On top of a small toy drone's white plastic canopy there is a flat round seat, 11.2 mm across, with a moulding mark about 1.6 mm wide and 0.1 mm high at its centre. We need something that covers the mark and gives the brand a clean badge. The line worker puts it on by hand, in any rotation, and it has to stay on through falls and handling. No propeller sweeps over the seat. The aircraft lifts only a little more than its own weight, so keep the badge very light. It is used indoors and dry. Quantity: 200,000 a year.

A self-adhesive disc does this with no clip and no second moulding. It is PET film, cut on a steel-rule die.

The diameter is 11 mm, which leaves a 0.1 mm margin all round in the 11.2 mm seat. A plain circle needs no turning into line.

At 0.3 mm the film is three times as thick as the mark is high. The mark still lifts the film slightly at its centre, so it should be trimmed as low as the line can manage. The disc weighs about 95 mm² x 0.3 mm x 0.0014 g/mm³ = 0.04 g.

The part in FreeCAD (millimetres):

```python
"""Emblem."""

import FreeCAD as App
import Part
from FreeCAD import Vector

EMBLEM_D, EMBLEM_T = 11, 0.3

disc = Part.makeCylinder(EMBLEM_D / 2, EMBLEM_T)

result = disc
Part.show(result)
```
